- Covers the service opening of an outdoor electronics box and carries three panel instruments.
- Datum: the opening's centre, seen from outside. The opening is 296 × 124 mm.
- Captive M6 nuts sit in the box's wall at x = -158, 0 and 158, y = -72 and 72.
- Between wall and door lies a 3 mm sponge gasket, 20 mm wide. Spacers at the screws hold it at 2 mm, where it pushes back with about 20 kPa.
- On the centre line: a stop button at x = -95 and a lamp at x = 95, both M22, and a meter at x = 0, M40.
- Room on the wall: 352 × 172 mm.
- IP65, heat, and gloved hands that strike the button.
- Opened only for service. 60 a year.

A door that opens only for service needs no hinge or latch. A flat plate on six screws presses the gasket evenly and costs one laser cut.

- **Size:** 336 × 164, which covers the whole 20 gasket round the opening. Its corners are rounded to 8.
- **Thickness:** 3 mm S235. Between screws 158 apart, a 20 wide edge strip carries 0.4 N/mm and bows by about 0.3, so most of the gasket's 1 mm squeeze remains. At 2 mm the strip would give away about half of it.
- **Screw holes:** 6.6, each 10 from the nearest edge, in the middle of the gasket's width.
- **Instruments:** holes of 22.3, 40.3 and 22.3 in a row. The stop button stands apart at the left, where a glove finds it.

The plate is painted after cutting.

CAD program (OpenSCAD, mm):

```openscad
// Door.

$fn = 96;

CLEAR_M6 = 6.6;
SIDES = [1, -1];
WALL_T = 3;
DOOR = [336, 164];
DOOR_SCREWS = [158, 144];
DOOR_PARTS = [  // x and thread
    [-95, 22],  // Stop button
    [0, 40],    // Charge meter
    [95, 22],   // Tail lamp
];
eps = 0.01;

DOOR_HOLES = [for (k = [-1, 0, 1], s = SIDES) [k * DOOR_SCREWS[0], s * DOOR_SCREWS[1] / 2]];

module panel(size, r) {
    offset(r = r)
        square([size[0] - 2 * r, size[1] - 2 * r], center = true);
}

module drill(d, depth, places) {
    for (p = places)
        translate([p[0], p[1], -eps])
            cylinder(d = d, h = depth + 2 * eps);
}

module door() {
    difference() {
        linear_extrude(WALL_T)
            panel(DOOR, 8);
        drill(CLEAR_M6, WALL_T, DOOR_HOLES);
        for (part = DOOR_PARTS)
            drill(part[1] + 0.3, WALL_T, [[part[0], 0]]);
    }
}

door();
```
